A roller chain drives the cloth winder of a loom, and its slack strand needs a tensioner that a fitter can reset with one spanner. Sizes are in mm from an M10 thread in the side frame's outer face, y to the rear and z up.
- Sprockets: pitch radius 60.7 at y −69, z 243, and 34.6 at y −69, z −178.
- Chain: pitch 12.7, plates 11.8 high. It runs 14.5 to 26.7 out from the frame.
- Left alone, the slack strand's outer edge passes at y −17. The part must press it inward by an adjustable amount, from about 3 to over 20.
- The chain creeps at about 8 mm/s. A clutch keeps even the tight strand below 870 N.
- Cloth runs close by, and oil on it means rejects, so the part must work dry.
- Quantity: 400 a year.

One bolt must both hold the tensioner and let it be set, so the shoe is a plain disc with its hole off centre. Loosen the bolt, turn the disc, and tighten it again.

The bolt's head must not bear on the acetal itself. Round the 11 hole its face, 14.6 across, covers only 73 mm². An M10 of grade 8.8, tightened as usual, pulls about 25 kN, which makes 340 N/mm², some five times what acetal bears. The head would sink in and the setting would be lost. So a steel washer 30 across and 2.5 thick goes under the head, and the bolt is tightened to 15 N m. That gives about 7.5 kN, or 12 N/mm² under the washer. Even if creep halves the pull, friction holds about 7 N m, and the chain turns the disc with less than 3. The washer is an ISO 7093 M10, bought like the bolt, so the program draws only the disc. It ends 4 short of the nearest rim's chamfer, and with it an M10 x 50 bolt still reaches 17.5 into the frame.

The disc is 60 mm in diameter with the hole 10 from its middle. Its side toward the chain can stand anywhere from 20 to 40 from the bolt. The free strand passes at 17, so the shoe presses it in by 3 to 23. Between the 11 hole and the nearest rim 14.5 of material remains.

At 30 thick, the disc lies on the frame and reaches 3.3 past the chain's outer side, so the plates always run on its full face.

Acetal slides on steel without oil, which keeps the cloth clean, and at 8 mm/s the rubbing makes hardly any heat. The shape is round, so it is turned from rod, with a 1 chamfer on both rims, and the hole is drilled in a jig.

CAD program (build123d, mm):

```python
"""Chain shoe. Turned about its off-centre bolt, it takes up the chain's slack.

x = 0 on the frame's outer face, x outward. y and z start from the disc's middle, not from the bolt, which lies at z = -10: the shoe is drawn at half throw.
"""

import cmath
import math
from build123d import *

SHOE_D = 60
SHOE_T = 30
SHOE_BOLT = [(0, -10)]  # M10, tightened to 15 N m on a steel washer 30 x 2.5
CLEAR = {3: 3.2, 4: 4.5, 5: 5.5, 6: 6.6, 8: 9, 10: 11, 12: 13.5, 16: 17.5}
WAYS = {"+x": (1, 0, 0), "-x": (-1, 0, 0), "+y": (0, 1, 0), "-y": (0, -1, 0), "+z": (0, 0, 1), "-z": (0, 0, -1)}


def closed(runs):
    """A face bounded by runs of one point (a corner) or three (an arc), joined by straight lines."""
    edges = []
    for run, following in zip(runs, runs[1:] + runs[:1]):
        if len(run) == 3:
            edges.append(Edge.make_three_point_arc(*run))
        if math.dist(run[-1], following[0]) > 1e-6:
            edges.append(Edge.make_line(run[-1], following[0]))
    return Face(Wire(edges))


def outline(points):
    """A polygon through (u, v) or (u, v, corner radius)."""
    spots, runs = [complex(*p[:2]) for p in points], []
    for k, (point, spot) in enumerate(zip(points, spots)):
        run = [spot]
        if len(point) > 2 and point[2]:
            into = (spot - spots[k - 1]) / abs(spot - spots[k - 1])
            turn = cmath.phase((spots[(k + 1) % len(spots)] - spot) / into)
            start = spot - into * point[2] * abs(math.tan(turn / 2))
            centre = start + into * 1j * math.copysign(point[2], turn)
            run = [centre + (start - centre) * cmath.rect(1, turn * part) for part in (0, 0.5, 1)]
        runs.append([(p.real, p.imag) for p in run])
    return closed(runs)


def discs(diameter, centres=((0, 0),)):
    return Sketch([Face(Wire.make_circle(diameter / 2, Plane((u, v, 0)))) for u, v in centres])


def plane_at(axis, at):
    return {"x": Plane.YZ.offset(at), "y": Plane.XZ.offset(-at), "z": Plane.XY.offset(at)}[axis]


def pad(axis, sketch, start, end, mode=Mode.ADD):
    extrude(plane_at(axis, min(start, end)) * sketch, amount=abs(end - start), dir=WAYS["+" + axis], mode=mode)


def pocket(axis, sketch, start, end):
    pad(axis, sketch, start, end, Mode.SUBTRACT)


def bore(axis, diameter, start, end, centres=((0, 0),)):
    pocket(axis, discs(diameter, centres), start, end)


def turned(axis, profile, mode=Mode.ADD):
    """Revolves a profile of (place along the axis, radius)."""
    plane = {"x": Plane.XY, "y": Plane.YZ, "z": Plane.ZX}[axis]
    revolve(plane * outline(profile), Axis((0, 0, 0), WAYS["+" + axis]), mode=mode)


def shaft(axis, start, steps, lead=1):
    """A stepped shaft of (diameter, end), chamfered at both ends."""
    profile, at = [], start
    for diameter, end in steps:
        profile, at = profile + [(at, diameter / 2), (end, diameter / 2)], end
    first, last = profile[0][1], profile[-1][1]
    turned(axis, [(start, 0), (start, first - lead), (start + lead, first), *profile[1:-1], (at - lead, last), (at, last - lead), (at, 0)])


with BuildPart() as part:
    shaft("x", 0, [(SHOE_D, SHOE_T)])
    bore("x", CLEAR[10], 0, SHOE_T, SHOE_BOLT)

result = part.part
```
